Design the gear that turns the lead screw in a solar tracker's tilt actuator.

Measure from the face of the screw's thrust bearing. The bearing's inner ring is about 16 mm across there, and your gear must clamp it. The screw's 10 mm seat ends 14 mm from that face, where an M8 thread for the clamping nut begins. A 3 x 3 x 8 mm key lies in the seat, 4 to 12 mm from the face, and stands 1.2 mm out of it.

The driving idler is bronze, with 17 teeth of module 1 at 20 degrees. Its axis is 25.5 mm away and its teeth lie 5 to 15 mm from the bearing. The case leaves a circle of 38 mm.

The motor gives 2.5 N m through an 18-tooth pinion, and the screw needs 2.9 N m to lift a flat panel. At the current limit the teeth carry 344 N. Everything runs in grease. Yearly need: 2,000.

With the idler 25.5 mm away, the gear has 2 x 25.5 - 17 = 34 teeth. That also gives the torque: 2.5 x 34 / 18 x 0.95² = 4.3 N m, against the 2.9 N m that the screw needs.

It is C45, turned from bar, hobbed, and broached for the key. Steel teeth suit the bronze idler.

The teeth are 10 mm wide, like the idler's. A hub fills the 5 mm between them and the bearing, so the nut clamps gear, bearing ring and screw in one stack. The hub is 15 mm across and therefore touches only the inner ring. The gear is 15 mm long in all, 1 mm more than the seat, so the nut presses on the gear and not on the screw's step.

The keyway is 3 mm wide and 1.4 mm deep. It leaves only 0.9 mm of wall in the hub, at the keyway's corners, but nearly all of the key lies under the teeth, where the body is thick.

CAD program (CadQuery, mm):

```python
"""Tilt gear. z = 0 is its face under the nut, and the bearing's face lies at z = 15.

TILT_GEARS_Z and SCREW_BEARING_Z are heights of these two faces above the actuator's lower pin.
"""

from math import acos, cos, degrees, pi, radians, sin, tan
import cadquery as cq

BACKLASH = 0.08  # of the module, on all gears
GEAR_FACE = 10
ROOT_R = 0.6
TILT_MODULE, TILT_TEETH, TILT_GEARS_Z = 1, (34, 17, 18), 23  # wheel, idler, pinion
TILT_HUB_D = 15
SCREW_KEYWAYS = (1.8, 1.4)
SCREW_KEY = (3, 3, 8)
SCREW_BEARING = (10, 30, 14)
SCREW_BEARING_Z = 38


def polar(r, angle):
    a = radians(angle)
    return (r * cos(a), r * sin(a))


def teeth(module, count):
    """Involute teeth at 20 degrees, one of them on +X."""
    pitch = module * count / 2
    pressure = radians(20)
    base, tip, root = pitch * cos(pressure), pitch + module, pitch - 1.25 * module

    def half(r):
        a = acos(min(base / r, 1))
        return degrees(pi / 2 / count - BACKLASH * module / 2 / pitch + tan(pressure) - pressure - tan(a) + a)

    low = max(base, root)
    radii = [low + (tip - low) * f for f in (0, 0.15, 0.4, 0.7, 1)]
    step = 360 / count
    outline = cq.Workplane("XY").moveTo(*polar(root, -half(root)))
    for k in range(count):
        mid = k * step
        rising = [polar(r, mid - half(r)) for r in radii]
        falling = [polar(r, mid + half(r)) for r in reversed(radii)]
        if base > root:
            outline = outline.lineTo(*rising[0])
        outline = (
            outline.spline(rising[1:], includeCurrent=True)
            .threePointArc(polar(tip, mid), falling[0])
            .spline(falling[1:], includeCurrent=True)
        )
        if base > root:
            outline = outline.lineTo(*polar(root, mid + half(root)))
        outline = outline.threePointArc(
            polar(root, mid + step / 2), polar(root, mid + step - half(root))
        )
    return outline.close()


top, bore = SCREW_BEARING_Z - TILT_GEARS_Z, SCREW_BEARING[0]

hub = cq.Workplane("XY").circle(TILT_HUB_D / 2).extrude(top)
gear = teeth(TILT_MODULE, TILT_TEETH[0]).extrude(GEAR_FACE).union(hub)

# Rounded, so that no crack starts where the hub meets the toothed disc
reach = TILT_HUB_D / 2 + 0.1
gear = gear.edges(
    cq.selectors.BoxSelector(
        (-reach, -reach, GEAR_FACE - 0.1), (reach, reach, GEAR_FACE + 0.1), boundingbox=True
    )
).fillet(ROOT_R)

keyway = cq.Workplane("XY").box(
    bore / 2 + SCREW_KEYWAYS[1], SCREW_KEY[0], top, centered=(False, True, False)
)
result = gear.cut(cq.Workplane("XY").circle(bore / 2).extrude(top).union(keyway))
```
